- The hand grip that sets a tilting mirror's drag; one at each side, 40,000 a year.
- Datum: the plane where it presses on an 18 mm nylon washer; distances run outward.
- It must hold a steel stud for good: 6 mm shank, then a hexagon 7 mm across flats from 6 to 10 mm out.
- The washer lies in a 20 mm pocket in a wooden post. When overtightened, the grip should land on the wood round the pocket, 1.1 mm further in.
- Turned by finger and thumb: 0.7 N m in normal use, 2 N m at most, with about 1,050 N of pull from the stud.
- A 60 N knock from the side must not break it.
- Room: 60 mm outward.
- Visible, in a traditional style.

Two fingers make 2 N m only with some width between them. An upright ring, 26 mm across its wire's centre, brings it down to 2,000 / 26 = 77 N on each side, and it suits the style.

I die-cast collar, ball and ring as one piece of zinc round the stud. The hexagon is then locked against both turning and pulling out, with no thread or pin to come loose. The ring's wire is 4.2 mm thick, since it takes the torque and the knock.

The collar is 23 mm across, so it covers the washer and overlaps the 20 mm pocket by 1.5 mm all round, which makes it land on the wood. A 12 mm ball encloses the hexagon.

The mould parts in the ring's plane, where the round sections give their own draft. The whole stands 32 mm out and is painted black.

The part in OpenSCAD (millimetres):

```openscad
// Ring head. Collar, ball and ring, cast in one round the stud.

$fn = 96;
eps = 0.01;

M6 = 6;
PITCH = 1;
COLLAR_D = 23;
COLLAR_T = 2;
NECK_D = 11;
KNOB_D = 12;
KNOB_Z = 9;
HEAD_EDGE_R = 0.8;
RING_D = 26;  // a stout ring, as it carries the clamp's torque
RING_WIRE = 4.2;
RING_Z = 16.5;
STUD_L = 75;
STUD_NECK = 6;
STUD_HEX = 7;
STUD_HEX_H = 4;
STUD_EDGE_R = 0.3;

// points of an arc about c, from angle a0 to a1
function arc(c, r, a0, a1) =
    let (n = ceil(abs(a1 - a0) / 360 * $fn))
    [for (i = [0 : n]) let (a = a0 + (a1 - a0) * i / n) c + r * [cos(a), sin(a)]];

// Its hexagon lies in the ring's ball and carries the torque; z = 0 is the collar's face.
module pivot_stud() {
    chamfer = 0.6 * PITCH;

    // shank
    translate([0, 0, -STUD_L])
        hull() {
            cylinder(h = STUD_L + STUD_NECK + eps, r = M6 / 2 - chamfer);
            translate([0, 0, chamfer])
                cylinder(h = STUD_L + STUD_NECK + eps - chamfer, r = M6 / 2);
        }

    // hexagon
    translate([0, 0, STUD_NECK])
        hull()
            for (a = [0 : 60 : 300], z = [STUD_EDGE_R, STUD_HEX_H - STUD_EDGE_R])
                rotate(a)
                    translate([(STUD_HEX / 2 - STUD_EDGE_R) / cos(30), 0, z])
                        sphere(r = STUD_EDGE_R, $fn = 48);
}

// height at which the neck runs into the ball's fillet
neck_top = KNOB_Z - sqrt(pow(KNOB_D / 2 + HEAD_EDGE_R, 2) - pow(NECK_D / 2 + HEAD_EDGE_R, 2));

module section() {
    // direction square to the collar's slope, and the length its fillets take off the uprights
    slope_a = atan2((COLLAR_D - NECK_D) / 2, COLLAR_T);
    trim = HEAD_EDGE_R * tan(slope_a / 2);
    // angle below the ball's equator at which its fillet ends
    ball_a = atan2(KNOB_Z - neck_top, NECK_D / 2 + HEAD_EDGE_R);

    polygon(concat(
        [[0, 0], [COLLAR_D / 2, 0]],
        arc([COLLAR_D / 2 - HEAD_EDGE_R, COLLAR_T - trim], HEAD_EDGE_R, 0, slope_a),
        arc([NECK_D / 2 + HEAD_EDGE_R, 2 * COLLAR_T + trim], HEAD_EDGE_R, 180 + slope_a, 180),
        arc([NECK_D / 2 + HEAD_EDGE_R, neck_top], HEAD_EDGE_R, 180, 180 - ball_a),
        // the fillet's last point is the ball's first
        [for (i = [1 : 32])
            let (a = -ball_a + (90 + ball_a) * i / 32)
            [KNOB_D / 2 * cos(a), KNOB_Z + KNOB_D / 2 * sin(a)]]
    ));
}

module head() {
    rotate_extrude() section();
}

module ring() {
    translate([0, 0, RING_Z])
        rotate([90, 0, 0])
            rotate_extrude()
                translate([RING_D / 2, 0])
                    circle(d = RING_WIRE);
}

difference() {
    union() {
        head();
        ring();
    }
    pivot_stud();
}
```
